Please design the wall that closes the front of a survey drone's frame and holds its two battery sockets. It stands between two flat plates whose inner faces are 38 mm apart. Measure x from the middle and y inward from the plates' front edge. Both plates have 3.4 mm holes at y = 5, at x = 0, ±28 and ±85. Corner covers take over at x = ±98, and arm clamps behind reach out to y = 8.8 at x = ±92.

The sockets sit at x = ±52, mid-height. Each has a 22 x 12 mm body that passes through from outside, and a 41 x 17 mm flange with two 3.4 mm holes 31 mm apart, level with each other. Someone will pull a battery lead straight out with 50 N. Expect showers and dust. We need 60 a year.

The pull on a lead is what shapes this wall. A plain 2.5 mm sheet would bow between the plates, so I add 9 mm deep flanges along top and bottom, out to x = ±85, where they stop short of the arm clamps. Three bosses, at x = 0 and ±28, take threaded inserts at both ends, so that screws through both plates hold the wall beside each socket. At ±85 a post with a 3 mm peg at each end locates it.

Each socket screw has its own insert in an 8 mm boss, backed by a 3 mm web that runs the full 38 mm height. The 50 N splits into 25 N a screw, and the web takes it to both flanges instead of bending the sheet. The openings are 22.4 x 12.4 mm, 0.2 mm clear all round.

With webs, bosses and pegs in one piece and only 60 a year, I print it in PA12 powder; a mould would not pay.

CAD program (CadQuery, mm):

```python
"""Front wall. The origin is the frame's centre, halfway between the plates; their front edge lies at y = -129, and +y points inward."""

import cadquery as cq

SIDES = (1, -1)
INSERT_D = 4
INSERT_HOLE = 7.5
BOSS_D = 9
FRAME, CORNER = 129, 98  # half width, and where the corner faces begin
BAY_H = 38
WALL_T = 2.5
PEG_LINE, PEG_D, PEG_L, POST_D = 124, 3, 1.4, 7
WALL_PEG_X = 85
WALL_SCREW_X, WALL_FLANGE = 28, 9  # the plug wall is flanged, and screwed beside each socket
SOCKET_X = 52
SOCKET_SCREW = 15.5
SOCKET_W = 22
SOCKET_H = 12

FRONT_SCREWS = [(x, -PEG_LINE) for x in (-WALL_SCREW_X, 0, WALL_SCREW_X)]


def pegged_post(x, y):
    """A post between the plates, with a locating peg into each."""
    post = cq.Workplane("XY", origin=(x, y, -BAY_H / 2)).circle(POST_D / 2).extrude(BAY_H)
    pegs = (
        cq.Workplane("XY", origin=(x, y, -BAY_H / 2 - PEG_L))
        .circle(PEG_D / 2)
        .extrude(BAY_H + 2 * PEG_L)
        .faces("|Z")
        .edges()
        .chamfer(0.5)
    )
    return post.union(pegs)


def end_wall(screws, flange):
    wall = (
        cq.Workplane("XY")
        .box(2 * CORNER - 0.2, WALL_T, BAY_H, centered=(True, False, True))
        .translate((0, -FRAME, 0))
    )
    for s in SIDES:
        wall = wall.union(pegged_post(s * WALL_PEG_X, -PEG_LINE))
        wall = wall.union(
            cq.Workplane("XY")
            .box(2 * WALL_PEG_X, flange, WALL_T, centered=(True, False, True))
            .translate((0, -FRAME, s * (BAY_H - WALL_T) / 2))
        )
    wall = wall.union(
        cq.Workplane("XY", origin=(0, 0, -BAY_H / 2)).pushPoints(screws).circle(BOSS_D / 2).extrude(BAY_H)
    )
    for s in SIDES:
        wall = wall.cut(
            cq.Workplane("XY", origin=(0, 0, s * BAY_H / 2))
            .pushPoints(screws)
            .circle(INSERT_D / 2)
            .extrude(-s * INSERT_HOLE)
        )
    return wall


SOCKET_SCREWS = [(s * SOCKET_X + k * SOCKET_SCREW, 0) for s in SIDES for k in SIDES]

front = cq.Workplane("XZ", origin=(0, -FRAME, 0))

# a web takes the plug's pull from each screw to both flanges
webs = front.pushPoints(SOCKET_SCREWS).rect(3, BAY_H).extrude(-INSERT_HOLE)
bosses = front.pushPoints(SOCKET_SCREWS).circle(8 / 2).extrude(-INSERT_HOLE)
bores = front.pushPoints(SOCKET_SCREWS).circle(INSERT_D / 2).extrude(-INSERT_HOLE)
sockets = (
    front.pushPoints([(s * SOCKET_X, 0) for s in SIDES])
    .rect(SOCKET_W + 0.4, SOCKET_H + 0.4)
    .extrude(-WALL_FLANGE)
    .edges("|Y")
    .fillet(2)
)

result = end_wall(FRONT_SCREWS, WALL_FLANGE).union(webs).union(bosses).cut(bores).cut(sockets)
```
